- A vacuum oven's dial gauge must read chamber pressure even with every valve shut. This line joins the two; no gas flows through it.
- Datum: centre of a 6.1 mm hole, at the inner face of the chamber's 3 mm stainless back.
- Gauge: compression port for 6 mm tube, facing rearward. The tube seats 190.5 mm left, 320 mm forward and 46 mm above the datum. The nut covers its last 13 mm.
- A partition stands between chamber and gauge; its rear edge is 35 mm behind the datum. The oven's rear cover is 78.8 mm behind the datum.
- Full vacuum, with some water and ethanol vapour. Liquid should not gather at the gauge.
- The chamber runs at about 250 °C, the gauge near room temperature.
- Yearly need: 1,500.

Only pressure has to pass, so the small tube that the gauge's port takes is enough: 6 x 1 mm, with a 4 mm bore. It is stainless 304, cut and bent, then welded into the chamber's back so that this end has no seal to leak.

Two square bends take it round the partition. The crossing run lies with its axis 45 mm behind the datum, 7 mm clear of the partition's edge. It climbs 16 mm there, so condensate in that run drains back to the chamber. From the second bend the tube goes forward to the gauge. This run is the cool part, where vapour condenses, and if it were level, liquid could lie in it right up to the gauge. So it falls 30 mm toward the rear, about 1 in 11. A slight third bend, of 5°, leaves only the last 40 mm level and straight, which gives the cutting ring a true end to grip; a drop may still cling there.

The bends have a radius of 15 mm, 2.5 times the tube's diameter, which keeps the tube from flattening.

Little heat reaches the gauge: 16 W/mK x 15.7 mm² x 225 K / 0.59 m = 0.1 W.

CAD program (OpenSCAD, mm):

```openscad
// Gauge line, drawn in its place in the oven: x to the right, y to the rear, z up.
// The brief's datum is at [-165, 360, 140]; COLUMN is the gauge's x.

$fn = 96;

WIDTH = 711;
DOOR_W = 585;
RIGHT = DOOR_W / 2;
LEFT = RIGHT - WIDTH;
COLUMN = (LEFT - RIGHT) / 2;
CHAMBER_D = 368;
RIM = 8;
BACK_Y = CHAMBER_D - RIM;
GAUGE_Z = 186;
SMALL_TUBE = 6;
TUBE_WALL = 1;
BEND_RATIO = 2.5;
LINE_Y = 405;
GAUGE_SOCKET = 40;
GAUGE_FALL = 30; // drains the cool run toward the rear
GAUGE_LEVEL = 40; // the straight end for the nut
GAUGE_HOLE = [-165, 140];

// Out of the back wall, across to the column at the height z, and on through the points [y, z].
function chamber_line(hole, z, ends) = concat(
    [[hole[0], BACK_Y, hole[1]], [hole[0], LINE_Y, hole[1]], [COLUMN, LINE_Y, z]],
    [for (end = ends) [COLUMN, end[0], end[1]]]
);

GAUGE_LINE = chamber_line(GAUGE_HOLE, GAUGE_Z - GAUGE_FALL, [[GAUGE_SOCKET + GAUGE_LEVEL, GAUGE_Z], [GAUGE_SOCKET, GAUGE_Z]]);

function unit(v) = v / norm(v);

// The vector v, turned about a unit axis.
function turned(v, axis, angle) =
    v * cos(angle) + cross(axis, v) * sin(angle) + axis * (axis * v) * (1 - cos(angle));

// The tube's sections from its bend at point i on: each has its centre, and the two directions its ring lies in.
function bent(points, bend, side, i = 1) =
    let (way = unit(points[i] - points[i - 1]), up = cross(way, side))
    i == len(points) - 1 ? [[points[i], side, up]] :
    let (
        onward = unit(points[i + 1] - points[i]),
        axis = unit(cross(way, onward)),
        angle = acos(way * onward),
        steps = ceil(angle * $fn / 360),
        inward = cross(axis, way) * bend,
        centre = points[i] - way * (bend * tan(angle / 2)) + inward
    )
    concat(
        [for (s = [0 : steps])
            let (a = s * angle / steps)
            [centre - turned(inward, axis, a), turned(side, axis, a), turned(up, axis, a)]],
        bent(points, bend, turned(side, axis, angle), i + 1)
    );

// A tube through the points, bent at each corner; it sets out toward the rear.
module line(points, d) {
    sections = concat([[points[0], [1, 0, 0], [0, 0, -1]]], bent(points, BEND_RATIO * d, [1, 0, 0]));
    n = len(sections);

    function ring(s, r) = [
        for (j = [0 : $fn - 1])
            let (u = j * 360 / $fn)
            s[0] + s[1] * (r * cos(u)) + s[2] * (r * sin(u))
    ];

    // Along the outside, then back through the bore.
    rings = concat(
        [for (i = [0 : n - 1]) ring(sections[i], d / 2)],
        [for (i = [n - 1 : -1 : 0]) ring(sections[i], d / 2 - TUBE_WALL)]
    );

    polyhedron(
        points = [for (r = rings) for (p = r) p],
        faces = [
            for (i = [0 : 2 * n - 1])
                for (j = [0 : $fn - 1])
                    let (a = i * $fn, b = ((i + 1) % (2 * n)) * $fn, k = (j + 1) % $fn)
                    [a + j, b + j, b + k, a + k]
        ],
        convexity = 6
    );
}

line(GAUGE_LINE, SMALL_TUBE);
```
